A benchtop robot hangs under this plate, and about 15 kg of electrics and hood stand on it. Measure x forward from the hood's rear face and y from the centreline: two side frames, 20 mm thick, support it at y ±135 from x 0 to 240, with M6 threads at x 20, 60, 140 and 215 and 5 mm dowels at 100 and 180. From the robot's axis at (276, 6), three brackets radiate at 90, 210 and 330°, each with M5 threads 13 and 51 mm out and 4 mm dowels 24 and 40 mm out, 7 mm to the counter-clockwise side, and each loads the plate with up to 12 N m. The 210° elbow rises 3 mm past the underside, 149 mm out, and its leads bow higher; the hood is 347 by 287 mm inside, with 1.5 mm hems that reach under the plate, to 17 mm from the hood's front and rear faces, the rear one only 240 mm wide; cables and a camera's view at (311, 114) pass through. We build 300 a year.

The plate sets how the three arms stand to each other, so it starts as ground 6061 tooling plate and is milled on a vacuum table. A steel plate of this size would weigh nearly three times its 3.6 kg.

It is 15 mm thick. The M5 heads sink 6 mm and still have 9 mm under them. Each frame's front dowel sits in a slot, so the two dowels can't fight over their spacing.

At 344 by 284 mm it leaves 1.5 mm to the hood all round. Rebates 2.5 mm deep take the hems at front and rear. The rear one stops short of the frames, where the plate needs its full seat.

Only the 210° elbow comes under the plate. A pocket 40 mm wide and 9 mm deep clears it and its leads, and leaves 6 mm of metal. Three 16 mm slots pass the motor leads, and a 36 mm bore opens the camera's view.

CAD program (build123d, mm):

```python
"""Top plate."""

import math
from build123d import *

WIDTH = 290
HALF = WIDTH / 2
FRAME_T = 20
FRAME_TOP = 532
FRAME_Y = HALF - FRAME_T / 2
FRAME_SCREWS, FRAME_DOWELS = (20, 60, 140, 215), (100, 180)  # the rear dowel goes in a hole, the front one in a slot
TOP_T, AIR_WAY = 15, (68, 118, 109, HALF - FRAME_T)  # the air tubes pass the top plate beside the far frame
SHEET = 1.5
HOOD_L = 350
HOOD_GAP = 1.5
HOOD_LOW = FRAME_TOP + 1
HEM = 17
REAR_HEM = 120
HEM_REBATE = HOOD_LOW + SHEET - FRAME_TOP
FRONT_HEM_SCREWS, REAR_HEM_SCREWS = ([(x, y) for y in (-80, 80)] for x in (HOOD_L - 10.5, 10.5))
CLEAT_Y = 117
CLEATS = {"Top cleat": (166, 230), "Foot cleat": (155, 196)}  # middle and screw pitch
CLEAT_SCREWS = {cleat: [(x + i * pitch / 2, j * CLEAT_Y) for i in (-1, 1) for j in (-1, 1)] for cleat, (x, pitch) in CLEATS.items()}
TOP_EARTHS = [((28, 60), 90), ((33, 116), 180), ((280, -126), 0)]  # with the way that each tag points
DELTA_X, DELTA_Y, SHOULDER_Z = 276, 6, 453.5
ARM_WAYS = (210, 330, 90)
ARM_UP = 35
SHOULDER_R = 48
UPPER_ARM = 123
BRACKET_Z = (-15, 1)
BRACKET_MID = sum(BRACKET_Z) / 2
BRACKET_SCREWS, BRACKET_DOWELS = (-35, 3), (-24, -8)
CAMERA = (311, 114, 541)
CAMERA_S = 29
CAMERA_BORE = 36
CAMERA_FEET = (116, 130)
CHASSIS_X = (63, 323)
WALL_Y = 58
CHASSIS_FEET = (84, 142, 200)
FOOT_SCREW = 17
WING_TOES = (-106, -80)
WING_SCREW = 12
EJECTOR_AT = (190, 104)
EJECTOR_PITCH = 58
EJECTOR_PORT = 13
SILENCER_D = 12
BOARD_L = 84
BOARD_W = 48
BOARD_AT = (258, -85)
BOARD_HOLES = [(i * (BOARD_L / 2 - 4), j * (BOARD_W / 2 - 4)) for i in (-1, 1) for j in (-1, 1)]
LOOM_HOLE, LOOM_D, NOZZLE_WAY, NOZZLE_D, MOTOR_WAY, MOTOR_WAY_W = (30, -108), 20, (30, 22), 14, [(-4, -41), (-40, -41)], 16
HOME_WAY = 8
ARM_LEADS = (18.5, 14.8, 12)
PITCH = {1.6: 0.35, 2: 0.4, 2.5: 0.45, 3: 0.5, 4: 0.7, 5: 0.8, 6: 1, 8: 1.25}
CORE = {1.6: 1.25, 2: 1.6, 2.5: 2.05, 3: 2.5, 4: 3.3, 5: 4.2, 6: 5, 8: 6.8}
CLEAR = {2: 2.4, 2.5: 2.9, 3: 3.4, 4: 4.5, 5: 5.5, 6: 6.6}
COUNTERBORE = {3: 6.2, 4: 7.8, 5: 9.5, 6: 11}
POINT = math.tan(math.radians(20))  # of a 140 degree drill
PIN_HOLE = 5.02
Z = Vector(0, 0, 1)


def polar(r, angle):
    return r * math.cos(math.radians(angle)), r * math.sin(math.radians(angle))


def circle_of(pcd, count, start=0):
    return [polar(pcd / 2, start + 360 * k / count) for k in range(count)]


def bend(before, p, after, radius):
    """Start, middle and end of the arc that rounds the corner p."""
    a, b = (before - p).normalized(), (after - p).normalized()
    half = math.radians(a.get_angle(b)) / 2
    return (p + a * radius / math.tan(half), p + (a + b).normalized() * (radius / math.sin(half) - radius), p + b * radius / math.tan(half)) if radius else (p,)


def linked(bends):
    """The arcs of these corners and the lines between them."""
    edges = []
    for last, this in zip(bends, bends[1:]):
        if (last[-1] - this[0]).length > 1e-6:
            edges.append(Edge.make_line(last[-1], this[0]))
        if len(this) == 3:
            edges.append(Edge.make_three_point_arc(*this))
    return Wire(edges)


def outline(*corners):
    """A closed sketch through (x, y), or (x, y, radius) where the corner is rounded."""
    points = [Vector(c[0], c[1]) for c in corners]
    bends = [bend(points[k - 1], points[k], points[(k + 1) % len(points)], c[2] if len(c) > 2 else 0) for k, c in enumerate(corners)]
    return Face(linked(bends[-1:] + bends))


def rect(x0, x1, y0, y1, r=0):
    return outline((x0, y0, r), (x1, y0, r), (x1, y1, r), (x0, y1, r))


def disc(d, at=(0, 0)):
    return Face(Wire.make_circle(d / 2, Plane((*at, 0))))


def slot(a, b, w):
    a, b = Vector(*a), Vector(*b)
    along = (b - a).normalized() * w / 2
    side = Z.cross(along)
    return Face(Wire([Edge.make_line(a - side, b - side), Edge.make_three_point_arc(b - side, b + along, b + side),
                      Edge.make_line(b + side, a + side), Edge.make_three_point_arc(a + side, a - along, a - side)]))


def pad(sketch, z0, z1, on=Plane.XY, mode=Mode.ADD):
    """Extrudes one sketch, or several, from z0 to z1 above a plane."""
    faces = [face.moved(on.offset(z0).location) for face in (sketch if isinstance(sketch, list) else [sketch])]
    extrude(faces, amount=z1 - z0, dir=on.z_dir, mode=mode)


def cut(sketch, z0, z1, on=Plane.XY):
    pad(sketch, z0, z1, on, Mode.SUBTRACT)


def facing(point, way, x=None):
    """A place whose z points that way."""
    return Plane(point, x_dir=x, z_dir=way).location


def level(points, z):
    return [(*p, z) for p in points]


def sink(points, way, profile):
    """Cuts a round hole of this (radius, depth) profile into the face that looks that way."""
    tool = Solid.revolve(outline((0, 0), *[(r, -deep) for r, deep in profile], (0, -profile[-1][1]) if profile[-1][0] else (0, -profile[-1][1] / 2)).moved(Plane.XZ.location), 360, Axis.Z)
    add([tool.moved(facing(p, way)) for p in points], mode=Mode.SUBTRACT)


def holes(points, way, d, depth, blind=False, lead=0):
    """Drilled or reamed holes; a blind one ends in the drill's point."""
    mouth = [(d / 2 + lead, 0), (d / 2, lead)] if lead else [(d / 2, 0)]
    sink(points, way, mouth + ([(d / 2, depth + 1), (0, depth + 1 + d / 2 * POINT)] if blind else [(d / 2, depth)]))


def tapped(points, way, size, depth):
    """Blind threads, with the core hole three pitches deeper."""
    core, deep = CORE[size] / 2, depth + 3 * PITCH[size]
    sink(points, way, [(size / 2, 0), (size / 2, depth), (core, depth), (core, deep), (0, deep + core * POINT)])


def counterbored(points, way, size, seat, depth):
    sink(points, way, [(COUNTERBORE[size] / 2, 0), (COUNTERBORE[size] / 2, seat), (CLEAR[size] / 2, seat), (CLEAR[size] / 2, depth)])


SHOULDERS = [Plane((DELTA_X + u.X * SHOULDER_R, DELTA_Y + u.Y * SHOULDER_R, SHOULDER_Z), x_dir=u, z_dir=u.cross(Z)) for u in (Vector(*polar(1, a)) for a in ARM_WAYS)]


def over_shoulders(x, z):
    """Where a point of each shoulder lies in plan."""
    return [tuple(s.from_local_coords((x, 0, z)))[:2] for s in SHOULDERS]


def beside(at, pitch, angle=0):
    """Two holes about a centre."""
    return [(at[0] + x, at[1] + y) for x, y in circle_of(pitch, 2, angle)]


DOWEL_HOLES = [(FRAME_DOWELS[0], y) for y in (-FRAME_Y, FRAME_Y)]
DOWEL_SLOTS = [slot(*beside((FRAME_DOWELS[1], y), 3), PIN_HOLE) for _, y in DOWEL_HOLES]
ELBOW_ROOM, ELBOW_POCKET = [over_shoulders(polar(UPPER_ARM, ARM_UP)[0], z)[0] for z in (0, ARM_LEADS[1])], (40, 9)
CHASSIS_BOLTS = [(x, WALL_Y + FOOT_SCREW) for x in CHASSIS_FEET] + [(x + way * WING_SCREW, sum(WING_TOES) / 2) for x, way in zip(CHASSIS_X, (1, -1))]
CAMERA_BOLTS = [(CAMERA[0] - CAMERA_S / 2 - 16, y) for y in CAMERA_FEET]
EJECTOR_BOLTS = beside(EJECTOR_AT, EJECTOR_PITCH)

edge = SHEET + HOOD_GAP
with BuildPart() as top:
    pad(rect(edge, HOOD_L - edge, edge - HALF, HALF - edge, 2), 0, TOP_T)
    cut([rect(HOOD_L - HEM - 2, HOOD_L, -HALF, HALF), rect(-20, HEM + 2, -REAR_HEM - 4, REAR_HEM + 4, 6.5)], 0, HEM_REBATE)
    cut([slot(a, b, MOTOR_WAY_W) for a, b in zip(*(over_shoulders(*end) for end in MOTOR_WAY))], 0, TOP_T)
    cut([disc(CAMERA_BORE, CAMERA[:2]), disc(LOOM_D, LOOM_HOLE), disc(NOZZLE_D, over_shoulders(*NOZZLE_WAY)[0]), disc(SILENCER_D + 2, (EJECTOR_AT[0] + EJECTOR_PORT, EJECTOR_AT[1]))], 0, TOP_T)
    cut(rect(*AIR_WAY, 3.2), 0, TOP_T)
    cut(slot(*ELBOW_ROOM, ELBOW_POCKET[0]), 0, ELBOW_POCKET[1])  # clears the first elbow and its leads at the top of its range
    holes(level(over_shoulders(0, HOME_WAY), TOP_T), Z, 7, TOP_T)
    counterbored([(x, y, TOP_T) for x in FRAME_SCREWS for y in (-FRAME_Y, FRAME_Y)], Z, 6, 7, TOP_T)
    counterbored([(*p, TOP_T) for x in BRACKET_SCREWS for p in over_shoulders(x, BRACKET_MID)], Z, 5, 6, TOP_T)
    counterbored(level(CLEAT_SCREWS["Foot cleat"], 0), -Z, 3, 4, TOP_T)
    holes(level(DOWEL_HOLES, 0), -Z, 5, 8, blind=True, lead=0.3)
    cut(DOWEL_SLOTS, 0, 8)
    holes([(*p, 0) for x in BRACKET_DOWELS for p in over_shoulders(x, BRACKET_MID)], -Z, 4, TOP_T, lead=0.3)
    tapped(level(FRONT_HEM_SCREWS + REAR_HEM_SCREWS, HEM_REBATE), -Z, 4, 8)
    tapped(level(CHASSIS_BOLTS + CAMERA_BOLTS + EJECTOR_BOLTS + [at for at, _ in TOP_EARTHS], TOP_T), Z, 4, 9)
    tapped([(BOARD_AT[0] + x, BOARD_AT[1] + y, TOP_T) for x, y in BOARD_HOLES], Z, 3, 8)

result = top.part
```
